A depth camera at the nose of an indoor robot has to look straight ahead and keep its aim over door sills. With x rearwards from the wheel axle, y from the middle and z from the floor: the camera is 90 × 20 mm, weighs 35 g and takes M3 screws at y ±37, z 210, with a 9 × 4 mm plug at the back in the middle. A housing below, with its top at z 196, has M3 threads at x -143.25, y ±54. A scanner's shelf offers a flange at x -200.5, with M3 threads at y ±20, z 227. On the housing lies a sensor from x -178 to -152, reaching y ±46 and z 204. The scanner, 76 across, stands above it about x -157 from z 258 and rises through a plate at z 266. One for each robot: 300 a year.

The camera weighs little, so holding its aim matters more than strength. One piece of 1.5 mm DC01, laser-cut and folded, makes a 90 × 36 mm front and two cheeks that run back beside the scanner.

The sensor on the housing is wider than the bracket. The cheeks therefore pass over it with their lower edges at z 228, and come down only behind it, on legs 13.5 mm wide that start 2 mm past the sensor. Each leg ends in an outward foot with a 3.4 mm hole, where a screwdriver can reach from above. The cheeks stop 1.5 mm below the upper plate.

Each cheek joins the front's 8 mm side lip over only 6 mm of height, a soft neck. The front is therefore also screwed to the shelf's flange, which ties it 17 mm above the camera's screws. A 12 mm hole passes the plug, and small holes in the cheeks take cable ties.

CAD program (build123d, mm):

```python
"""Camera bracket."""

from build123d import *

THIN = 1.5
CLEAR = {3: 3.4, 4: 4.5, 5: 5.5, 6: 6.6}  # clearance holes
BASE_Z = 109
CASE_H = 87
CASE_Z = BASE_Z + CASE_H
FACE_X, FACE_W, FACE_Z0, FACE_Z1 = -202, 90, 198, 234  # the camera bracket's front
CHEEK_STRIP, CHEEK_Z, CHEEK_LEG, CHEEK_END, CHEEK_TOP, CHEEK_SLANT, CHEEK_FOOT = 8, 228, -150, -136.5, 264.5, 18, 15
CHEEK_SCREWS = [((CHEEK_LEG + CHEEK_END) / 2, s * (FACE_W / 2 + 9)) for s in (-1, 1)]
FACE_SCREWS = [(s * 20, 227) for s in (-1, 1)]
CAMERA_Z = 210
CAMERA_SCREW_Y = 37
SIDES = (-1, 1)
CUT = Mode.SUBTRACT


def strip(plane, points, t):
    """The section of sheet t thick with square bends; the metal lies to the left of the line through the points."""
    line = [Vector(p) for p in points]
    ways = [(b - a).normalized() for a, b in zip(line, line[1:])]
    lefts = [Vector(-w.Y, w.X) for w in ways]
    other = [p + shift * t for p, shift in zip(line, [lefts[0], *(a + b for a, b in zip(lefts, lefts[1:])), lefts[-1]])]
    with BuildSketch(plane) as section:
        Polygon(*line, *other[::-1], align=None)
        for k in range(1, len(line) - 1):
            outer, inner = (line[k], other[k]) if ways[k - 1].cross(ways[k]).Z > 0 else (other[k], line[k])
            fillet(section.vertices().sort_by_distance(outer)[0], 2 * t)
            fillet(section.vertices().sort_by_distance(inner)[0], t)
    return section.sketch


def circles(plane, *groups):
    """A sketch of holes; each group is a diameter and its places."""
    with BuildSketch(plane) as holes:
        for d, places in groups:
            with Locations(*places):
                Circle(d / 2)
    return holes.sketch


CAMERA_SCREWS = [(s * CAMERA_SCREW_Y, CAMERA_Z) for s in SIDES]

half, bend = FACE_W / 2, 2 * THIN
with BuildPart() as bracket:
    extrude(strip(Plane.XY.offset(FACE_Z0), [(FACE_X + CHEEK_STRIP, half), (FACE_X, half), (FACE_X, -half), (FACE_X + CHEEK_STRIP, -half)], THIN), amount=FACE_Z1 - FACE_Z0)
    with BuildSketch(Plane.XZ.offset(half - THIN), Plane.XZ.offset(-half)):
        front = FACE_X + bend
        Polygon((front, CHEEK_Z), (CHEEK_END, CHEEK_Z), (CHEEK_END, CHEEK_TOP), (front + CHEEK_SLANT - bend, CHEEK_TOP), (front, CHEEK_TOP - CHEEK_SLANT), align=None)
    extrude(amount=THIN)
    for leg in ([(half, CHEEK_Z), (half, CASE_Z + THIN), (half + CHEEK_FOOT, CASE_Z + THIN)][::-1], [(-half, CHEEK_Z), (-half, CASE_Z + THIN), (-half - CHEEK_FOOT, CASE_Z + THIN)]):
        extrude(strip(Plane.YZ.offset(CHEEK_LEG), leg, THIN), amount=CHEEK_END - CHEEK_LEG)
    extrude(circles(Plane.XY.offset(CASE_Z), (CLEAR[3], CHEEK_SCREWS)), amount=THIN, mode=CUT)
    extrude(circles(Plane.YZ.offset(FACE_X), (CLEAR[3], FACE_SCREWS + CAMERA_SCREWS), (12, [(0, CAMERA_Z)])), amount=THIN, mode=CUT)
    extrude(circles(Plane.XZ, (CLEAR[3], [(CHEEK_SCREWS[0][0], z) for z in (CHEEK_Z + 5, CHEEK_Z - 20)])), amount=half, both=True, mode=CUT)  # for cable ties

result = bracket.part
```
